In a small zinc die, three ejector pins and two return pins move together. This plate holds their heads and draws them back. Distances run back from the die's parting face; y and z from its middle.

- Pins on z 0: Ø8 at y ±38 and ±67, with heads Ø14 × 5 mm; Ø6 at y 0, with a head Ø12 × 5 mm. The die's own holes guide them.
- Pin plate: rests with its front at 65 mm, backs the heads and takes the ejecting force. Its four M6 screws, at y ±53, z ±18, stand out 6.5 mm.
- Two fixed Ø8 guides at y −20, z −15 and y 20, z 15.
- Springs round the outer pins, Ø14 outside, Ø11.5 inside, press the front with up to about 50 N each.
- Stroke: 25 mm forward, toward a wall at 30 mm.
- Room: 60 mm high, 160 mm wide.
- 100 dies a year.

The pin plate takes the push, so this plate carries only the springs, up to about 50 N each. Unhardened C45 flat bar is enough, milled and drilled.

Between the pin plate at 65 mm and the wall at 30 mm, the 25 mm stroke leaves 10 mm for the thickness. I use 8 mm, which keeps 2 mm free at the end of the stroke. 

The heads sit in recesses 5 mm deep, flush with the back, so the pin plate holds them without play along their axes. In front of them 3 mm of steel remains to pull the pins back.

The pin holes are 0.5 mm larger than the pins, and the recesses 1 mm larger than the heads. The pins can then follow the die's holes and don't jam if the two patterns differ slightly. 

Only the guide holes, which keep the plate in line, are reamed to Ø8. Four M6 threads take the pin plate's screws.

The part in FreeCAD (millimetres):

```python
"""Retainer plate. Its front lies at x = 0, which at rest is 57 mm behind the die's parting face; x points toward that face."""

import FreeCAD as App
import Part
from FreeCAD import Vector


def pm(size):
    return (-size, size)


def grid(first, second):
    return [(a, b) for a in first for b in second]


SHOULDER = {6: (8, 13), 8: (10, 16), 12: (16, 24)}  # ISO 7379: shoulder, head
DIE_Y = 78
CAVITY_Y = 38
DIE_PIN_D, SPRUE_PIN_D, RETURN_PIN_Y, DIE_PIN_HEAD = 8, 6, 67, (6, 5)  # DIN 1530-A: the head is so much wider than the pin, and so high
DIE_BOX_Z = 30
RETAINER_T = 8
PLATE_GUIDES = [(-20, -15), (20, 15)]
RETAINER_BOLTS = grid(pm(53), pm(18))
MIDDLE = [(0, 0)]


def drill(shape, d, span, places):
    holes = [
        Part.makeCylinder(d / 2, span[1] - span[0], Vector(span[0], y, z), Vector(1, 0, 0))
        for y, z in places
    ]
    return shape.cut(holes)


DIE_PINS, RETURN_PINS = grid(pm(CAVITY_Y), [0]), grid(pm(RETURN_PIN_Y), [0])


def die_plate(thickness):
    height = DIE_BOX_Z - 2
    plate = Part.makeBox(thickness, 2 * DIE_Y, 2 * height, Vector(-thickness, -DIE_Y, -height))
    corners = [e for e in plate.Edges if e.BoundBox.XLength > thickness / 2]
    return plate.makeFillet(3, corners)


through, heads = (-RETAINER_T, 0), (-RETAINER_T, DIE_PIN_HEAD[1] - RETAINER_T)
part = die_plate(RETAINER_T)
for d, places in ((DIE_PIN_D, DIE_PINS + RETURN_PINS), (SPRUE_PIN_D, MIDDLE)):
    part = drill(part, d + 0.5, through, places)
    part = drill(part, d + DIE_PIN_HEAD[0] + 1, heads, places)
part = drill(part, SHOULDER[6][0], through, PLATE_GUIDES)
part = drill(part, 6, through, RETAINER_BOLTS)

result = part
Part.show(result)
```
